A robot's upright controller board, 50 mm wide and 1.6 mm thick, needs a level member behind it that ties two ribs together and holds on to the board's side edges. The same part is used at two heights, 40,000 a year in all. Take x from the centre line and y back from the front axle: the board's back is at y = -5. The ribs are 2.5 mm thick at x = ±11.5 and fill y = 6.2 to 11 where they cross. At the upper height a battery cell spans x = -18 to 24 and y = -0.8 to 6.2 and must not slide out sideways. At the lower height a plate lies on top, held by two M2 screws at x = ±7.3, y = 12.8, and each rib bears on this part with up to 7 N. Turning tyres begin at x = ±28.9. Children push it on from behind and take it off again.

One shape for both heights saves a mould, so it carries the cell's stop and the screw holes in either place. It is ABS, 2.5 mm thick, parted at mid-thickness.

Slots 2.7 mm wide and open to the front let it slide over the ribs as far as y = 11. Behind them shoulders run back to y = 16, which leaves 5 mm of plate where the ribs bear and room round the screws.

An arm on each side hooks 0.7 mm over the board's face. The arm is 2.4 mm wide and about 13 mm long, so snapping on strains it by 1.5 x 2.4 x 0.7 / 13² = 1.5 %, which ABS takes repeatedly. Its outside is at x = 27.5, 1.4 mm from the tyre. Small pips on the arms give thumbs a hold to spread them.

A finger stops the cell's end at x = -18 with 0.3 mm of play; the far arm stops the other end with 1.1 mm.

The model, in FreeCAD:

```python
"""Cross plate. The cell lies between its finger and the far arm."""

import math

import FreeCAD as App
import Part
from FreeCAD import Vector

SCREW_HOLE = 2.2
MOTOR_H = 10
BOARD_W = 50
BOARD_T = 1.6
BOARD_BACK = -MOTOR_H / 2
BOARD_FACE = BOARD_BACK - BOARD_T
PLATE = 2.5
PLATE_EDGE = 0.35
PLAY, CATCH_PLAY = 0.1, 0.2  # on each side of a lap; under a hook, for a board at its thickest
BARB, HOOK_Y, HOOK_W = 0.7, -8.6, 2.5  # catch depth, tip and width of the hooks round the board
CAGE_Y = 6.2
LAP_Y = 11
RIB_X = 11.5
CROSS_BACK_Y, CROSS_WAIST_Y, SHOULDER_Y, SHOULDER_X = 9.8, 11.5, 16, (4.5, 17)
PIP_D, PIP_H, PIP_Y = 1.6, 2.2, -5.5
MARK_D, MARK_DEEP, MARK_AT = 2.4, 0.1, (23.5, 7.8)  # ejector marks
STOP_W, STOP_Y = 2.2, 1.7  # the finger that stops the cell's lead end
TONGUE_SCREW = (7.3, 12.8)
CELL_L = 42
CELL_X = 3
CELL_PLAY = 0.3  # to the ribs' ledges and the cross plate's finger


def outline(corners):
    """A closed outline through corners (x, y, radius)."""
    points = [Vector(x, y, 0) for x, y, _ in corners]
    arcs, ends = [], []
    for i, (x, y, radius) in enumerate(corners):
        corner = points[i]
        if not radius:
            ends.append((corner, corner))
            continue
        back = (points[i - 1] - corner).normalize()
        ahead = (points[(i + 1) % len(points)] - corner).normalize()
        half_angle = back.getAngle(ahead) / 2
        setback = radius / math.tan(half_angle)
        start, end = corner + back * setback, corner + ahead * setback
        middle = corner + (back + ahead).normalize() * (radius / math.sin(half_angle) - radius)
        arcs.append((i, Part.Arc(start, middle, end).toShape()))
        ends.append((start, end))
    arcs = dict(arcs)
    edges = []
    for i in range(len(corners)):
        edges.append(Part.LineSegment(ends[i - 1][1], ends[i][0]).toShape())
        if i in arcs:
            edges.append(arcs[i])
    return Part.Face(Part.Wire(edges))


def both_sides(half):
    """The corners of the +x half, followed by their mirror image."""
    return half + [(-x, y, radius) for x, y, radius in reversed(half)]


def rim_edges(part):
    """The edges of a plate's two faces."""
    faces = sorted(part.Faces, key=lambda face: face.CenterOfMass.z)
    return faces[0].Edges + faces[-1].Edges


def hook(edge, out):
    """Corners (y, across, radius) of a hook round the board's edge, from its back to its throat; its lead-in is 30 degrees."""
    throat, catch = edge + out * PLAY, BOARD_FACE - CATCH_PLAY
    return [(HOOK_Y, edge + out * HOOK_W, 1.2), (HOOK_Y, edge, 0.5), (HOOK_Y + 1.2, edge - out * BARB, 0.4), (catch, edge - out * BARB, 0), (catch, throat, 0)]


edge, (inner, outer), stop = BOARD_W / 2, SHOULDER_X, CELL_X - CELL_L / 2 - CELL_PLAY
slot = RIB_X - PLATE / 2 - PLAY, RIB_X + PLATE / 2 + PLAY
arm = [(x, y, radius) for y, x, radius in hook(edge, 1)[::-1]]
half = [(slot[0], CAGE_Y, 0.6), (slot[0], LAP_Y, 0), (slot[1], LAP_Y, 0), (slot[1], CAGE_Y, 0.6), (edge + PLAY, CAGE_Y, 2), *arm,
        (edge + HOOK_W, CROSS_BACK_Y, 4), (outer, CROSS_BACK_Y, 1.5), (outer, SHOULDER_Y, 2), (inner, SHOULDER_Y, 1), (inner - 1, CROSS_WAIST_Y, 1)]
finger = [(stop - STOP_W, CAGE_Y, 1), (stop - STOP_W, STOP_Y, 0.8), (stop, STOP_Y, 0.8), (stop, CAGE_Y, 0.5)]
corners = both_sides(half)

plate = outline(corners[:-4] + finger + corners[-4:]).extrude(Vector(0, 0, PLATE))
plate = plate.makeFillet(PLATE_EDGE, rim_edges(plate))
for s in (-1, 1):
    plate = plate.cut(Part.makeCylinder(SCREW_HOLE / 2, PLATE, Vector(s * TONGUE_SCREW[0], TONGUE_SCREW[1], 0)))
for s in (-1, 1):
    plate = plate.cut(Part.makeCylinder(MARK_D / 2, MARK_DEEP, Vector(s * MARK_AT[0], MARK_AT[1], PLATE - MARK_DEEP)))
for s in (-1, 1):
    # thumb pips that spread the hooks
    plate = plate.fuse(Part.makeCone(PIP_D / 2, PIP_D / 2 - 0.1, PIP_H, Vector(s * (edge + (PLAY + HOOK_W) / 2), PIP_Y, PLATE)))
plate = plate.makeFillet(0.5, [e for e in plate.Edges if e.CenterOfMass.z > PLATE + PIP_H - 0.01])

result = plate
Part.show(result)
```
